Design the visible cover of a robot's round neck, 30 a year, white, for indoor use. Heights are from the top of the neck's floor, and y points to the rear. A lip 102.5 mm across and 3 mm high on the floor, left open in front of y = -22.5, centres the cover, and the neck turns inside a fixed collar of 110 mm bore. Inside, a plate of 50.5 mm radius, cut off straight at y = -22.5 in front, has its top at 55, with M3 threads at (±23.5, -4). A shaft with a 31 mm end flange leaves through the top, and its stop pin, which points forward and turns less than 50° each way, sweeps a radius of 19.5 mm up to 58.5. The head above nods about an axis at 160 and sweeps a 96 mm radius. In front, a display (77 x 50 x 4 mm, its back 66 x 39 mm) is centred at 32.5 with its glass at y = -32. It rests on foam 1.4 mm thick when squeezed, and a 2 mm bezel with two M2 screws, 28.25 mm above and below the centre, covers it. Apart from these parts the cover carries no load.

The pocket, the bosses and the closed top would all need support in filament printing, and a mould can't be repaid by 30 pieces. So this is PA12 powder, smoothed and painted.

The shell is 107 mm across with a 2 mm wall. That leaves 0.25 mm to the lip and 1.5 mm to the collar. Its foot stands 0.3 mm above the floor, so the two screws pull it onto the plate and not onto the floor.

The front is cut flat at y = -32, with a frame 8 mm thick behind it. A pocket 5.4 mm deep takes the display and its foam, and an opening behind clears the display's back. Two holes take melted-in M2 inserts for the bezel.

The top has a raised throat 63 mm across, with a shallow dish of 96.7 mm radius. The head clears it by more than 1 mm at every angle. The shaft's flange passes a 33 mm hole, and the ceiling at 60.5 mm clears the stop pin by 2 mm. The M3 screws sit in counterbored bosses under the dish.

CAD program (CadQuery, mm):

```python
"""Neck cover. z = 0 is the underside of the neck's floor, 3 mm below its top; the heights among the constants are from the desk, 232 mm lower."""

import cadquery as cq

NOD_Z = 395
PLATE_T = 3
NECK_D, NECK_FLAT, NECK_TOP, NECK_ROUND, NECK_WALL = 107, 34, 299, 2.5, 2
NECK_Z, NECK_FLOOR, NECK_GAP = 232, 3, 0.3  # floor of the neck frame, and the gap under the cover
THROAT_D, THROAT_Z = 63, 301.3
THROAT_BORE, DISH_Z, DISH_HOLE, CEILING_Z = 55, 298.3, 33, 295.5  # dish that clears the nodding head
WINDOW_Z = 267.5
BEZEL_T = 2
BEZEL_SCREW = 28.25
DISPLAY, DISPLAY_T, DISPLAY_BACK, DISPLAY_FRAME = (77, 50), 4, (66, 39), 8
GASKET_T, GASKET_SQUEEZE = 2, 0.6
SHAKE_PLATE_Z = 287
SHAKE_PLATE_TOP = SHAKE_PLATE_Z + PLATE_T
COVER_SCREWS, COVER_BOSS = [(-23.5, -4), (23.5, -4)], (9, 5)
CLEAR = {2: 2.4, 2.2: 2.6, 2.5: 2.9, 3: 3.4, 4: 4.5}  # ISO 273, medium
INSERT_L = {2: 4, 3: 5, 4: 6}
BIG = 500


def level(z):
    """A level plane that looks up."""
    return cq.Workplane("XY", origin=(0, 0, z))


def upright(y):
    """A plane across y that looks forward, with x and z as its coordinates."""
    return cq.Workplane("XZ", origin=(0, y, 0))


def behind(y):
    """All the space behind an upright plane."""
    return upright(y).rect(BIG, BIG).extrude(-BIG)


def pegs(plane, places, d, length):
    """Round bosses from a plane along its normal, or against it if the length is negative."""
    return plane.pushPoints(places).circle(d / 2).extrude(length)


def neck_body():
    """The neck as a full round, with its throat and the dish in it."""
    foot, top, throat = NECK_FLOOR + NECK_GAP, NECK_TOP - NECK_Z, THROAT_Z - NECK_Z
    return (
        cq.Workplane("YZ")
        .moveTo(DISH_HOLE / 2, DISH_Z - NECK_Z)
        .lineTo(DISH_HOLE / 2, foot)
        .lineTo(NECK_D / 2, foot)
        .lineTo(NECK_D / 2, top - NECK_ROUND)
        .tangentArcPoint((NECK_D / 2 - NECK_ROUND, top), relative=False)
        .lineTo(THROAT_D / 2, top)
        .lineTo(THROAT_D / 2, throat)
        .lineTo(THROAT_BORE / 2, throat)
        .radiusArc((DISH_HOLE / 2, DISH_Z - NECK_Z), NOD_Z - DISH_Z)
        .close()
        .revolve(360, (0, 0, 0), (0, 1, 0))
    )


BEZEL_SCREWS = [(0, WINDOW_Z - NECK_Z + s * BEZEL_SCREW) for s in (-1, 1)]
DISPLAY_Y = BEZEL_T - NECK_FLAT

ceiling, plate, middle = CEILING_Z - NECK_Z, SHAKE_PLATE_TOP - NECK_Z, WINDOW_Z - NECK_Z
room = (
    cq.Workplane("XY")
    .circle(NECK_D / 2 - NECK_WALL)
    .extrude(NECK_TOP - NECK_WALL - NECK_Z)
    .cut(pegs(level(ceiling), [(0, 0)], THROAT_D + NECK_WALL, BIG))
    .cut(pegs(level(plate), COVER_SCREWS, COVER_BOSS[0], BIG))
    .intersect(behind(DISPLAY_Y + DISPLAY_FRAME))
)

# pocket for the display on its foam
pocket = (
    upright(DISPLAY_Y)
    .center(0, middle)
    .rect(DISPLAY[0] + 0.6, DISPLAY[1] + 0.6)
    .extrude(-(DISPLAY_T + GASKET_T - GASKET_SQUEEZE))
)
pocket_back = (
    upright(DISPLAY_Y)
    .center(0, middle)
    .rect(DISPLAY_BACK[0] + 3, DISPLAY_BACK[1] + 3)
    .extrude(-DISPLAY_FRAME)
)

cover = (
    neck_body()
    .intersect(behind(DISPLAY_Y))
    .cut(room)
    .cut(pocket)
    .cut(pocket_back)
    .cut(pegs(upright(DISPLAY_Y), BEZEL_SCREWS, 3, -INSERT_L[2] - 1))
    .cut(pegs(level(plate), COVER_SCREWS, CLEAR[3], BIG))
    .cut(pegs(level(plate + COVER_BOSS[1]), COVER_SCREWS, 6.2, BIG))
)

result = cover
```
